A lift's bronze nut must travel 300 mm up and down its 12 mm screw without turning. Design the piece that stops it from turning.

From the screw's axis: the nut's body is 22 mm across and hangs below a 42 mm flange, which has four M4 threads on a 32 mm circle, at 45° to the line described next. A fixed polypropylene duct, 90 mm outside, runs parallel to the screw along the whole travel, its axis 112 mm away. Guide bushings, which slide on two fixed rods, leave 39 mm free on each side of the line between the two axes. They sit in the carriage of a robot's head, which only lies on the nut's rubber buffer: they travel at the nut's height, but stay behind when a hand holds the head up.

Peak thrust is 300 N; with a 4 mm lead and friction of 0.15 that twists the nut with 0.43 N·m. Speed is 20 mm/s, without grease on the duct. The screw is already in place when this piece is fitted. 200 a year.

The fixed duct and the bushings' rods run the full travel, but the bushings cover the rods at the nut's height whenever the carriage lies on the nut, so the nut leans on the duct. It isn't tied to the carriage, since the screw could then press the head down on a hand with 300 N. The fork is a flat 5 mm piece, 56 mm wide, that ends in a saddle round the duct. I choose acetal because it slides dry on polypropylene, and laser cutting because the whole shape is a flat outline.

The saddle's radius is 45.3 mm, 0.3 mm more than the duct's. When the nut twists, one corner of the saddle bears. The corner is rounded to 2 mm and its push points at the duct's axis, so the lever to the screw is about 62 mm. So 0.43 N·m becomes only about 7 N on the duct's wall.

A 13 mm slot runs from the nut's hole to the saddle, so the fork slips over the 12 mm screw from the side and then up round the nut's body, in a 22.3 mm hole. Four 4.5 mm holes meet the flange's threads. At 28 mm half width it clears the bushings by 11 mm.

The part in CadQuery (millimetres):

```python
"""Nut fork. Keeps the lead nut from turning, by a saddle on the fixed duct. The carriage only lies on the nut's buffer, so the head comes down with no more than its own 32 N."""

import cadquery as cq

LIFT_X = -112
NUT_D = 22
FLANGE_PCD = 32
FLANGE_D = 42
FORK_W = 56
FORK_SLOT = 13
FORK_T = 5
DUCT_D = 90
CLEAR = {3: 3.4, 4: 4.5, 5: 5.5, 6: 6.6, 8: 9, 12: 12.5}

fork = (
    cq.Workplane("XY")
    .moveTo(-FLANGE_D / 2 - LIFT_X / 2, 0)
    .rect(-LIFT_X, FORK_W)
    .extrude(FORK_T)
    .moveTo(-LIFT_X, 0)
    .circle((DUCT_D + 0.6) / 2)
    .cutBlind(FORK_T)
    .edges("|Z")
    .fillet(2)
)

fork = (
    fork.moveTo(-LIFT_X / 2, 0)
    .rect(-LIFT_X, FORK_SLOT)  # it goes over the screw from the side
    .cutBlind(FORK_T)
    .moveTo(0, 0)
    .circle((NUT_D + 0.3) / 2)
    .cutBlind(FORK_T)
    .moveTo(0, 0)
    .polarArray(FLANGE_PCD / 2, 45, 360, 4)
    .circle(CLEAR[4] / 2)
    .cutBlind(FORK_T)
)

result = fork
```
